In the waist drive of a palletizing robot, an idler gear between pinion and main gear turns on a fixed pin that hangs from an iron deck into a grease-filled gear room. Measured down from the deck's machined seat, 72 mm across, a 32 mm bore runs through to the room at 21 mm, and the gear's two ball bearings (bore 25 mm, with a spacer between) fill 28 to 58 mm; four M6 threads surround the bore on a 52 mm circle. The teeth push sideways with up to 8.1 kN at 43 mm, the gear must be fitted from below and the pin from above, and 150 are needed a year.

The pin is a cantilever, so its root decides. At the step above the bearings the load has a lever of 15 mm: 8,100 × 15 = 122 N m, or 80 MPa on a 25 mm journal. Quenched and tempered 42CrMo4 carries that easily.

It is turned from bar, and its two fits are ground: 24.98 mm, on which the inner rings slide at assembly, and 31.97 mm in the deck's bore. The step between them is the upper stop for the bearings. The journal is 30.1 mm long for a 30 mm stack, so a washer under an M10 screw in the end lands on the pin and leaves the rings 0.1 mm.

The thread's drilling ends below the step, so the most loaded section stays solid. A head 68 mm across and 10 mm thick covers the bore and takes the four M6 screws.

The part in FreeCAD (millimetres):

```python
"""Idler pin. z points up along its axis, from the foot of the robot's base; the deck's seat lies at z = 478."""

import math
import FreeCAD as App
import Part
from FreeCAD import Vector


def polar(r, angle, about=(0, 0)):
    return about[0] + r * math.cos(math.radians(angle)), about[1] + r * math.sin(math.radians(angle))


SLIP = 0.03  # off a spigot or pin that is pushed in by hand
CONE_PLAY = 0.02  # off the journal on which the bearings' inner rings slide: g6
LEAD_IN = 0.8
BEARING_BORE = 25
DECK = 480
GEAR_Z = 420
GEAR_W = 30

start = GEAR_Z - 0.1
outside = [(BEARING_BORE - CONE_PLAY, GEAR_Z + GEAR_W), (32 - SLIP, DECK - 2), (68, DECK + 8)]
(journal_d, journal_top), (spigot_d, seat), (head_d, top) = outside

# The turned outline
steps = []
z0 = start
for d, z1 in outside:
    steps.append(Part.makeCylinder(d / 2, z1 - z0, Vector(0, 0, z0)))
    z0 = z1
piece = steps[0].multiFuse(steps[1:]).removeSplitter()

# A lead-in on each edge that stands out
rims = [(journal_d / 2, start), (spigot_d / 2, journal_top), (head_d / 2, seat), (head_d / 2, top)]
edges = [
    e
    for e in piece.Edges
    if isinstance(e.Curve, Part.Circle)
    and any(abs(e.Curve.Radius - r) < 1e-4 and abs(e.Curve.Center.z - z) < 1e-4 for r, z in rims)
]
piece = piece.makeChamfer(LEAD_IN, edges)

# Screw holes through the head
screw_d, screw_depth = 6.6, 11
tools = []
for k in range(4):
    x, y = polar(52 / 2, 45 + 90 * k)
    tools.append(Part.makeCylinder(screw_d / 2, screw_depth + 1, Vector(x, y, top - screw_depth)))

# Tapped hole in the foot, with the drill that starts it
tap_d, tap_depth, pitch = 10, 21, 1.5
pilot_d = tap_d - pitch
pilot_depth = tap_depth + 2 * pitch
thread = Part.makeCylinder(tap_d / 2, tap_depth + 1, Vector(0, 0, start - 1))
pilot = Part.makeCylinder(pilot_d / 2, pilot_depth + 1, Vector(0, 0, start - 1))
point = Part.makeCone(pilot_d / 2, 0, 0.3 * pilot_d, Vector(0, 0, start + pilot_depth))
tools.append(thread.multiFuse([pilot, point]).removeSplitter())

for tool in tools:
    piece = piece.cut(tool)

result = piece.removeSplitter()
Part.show(result)
```
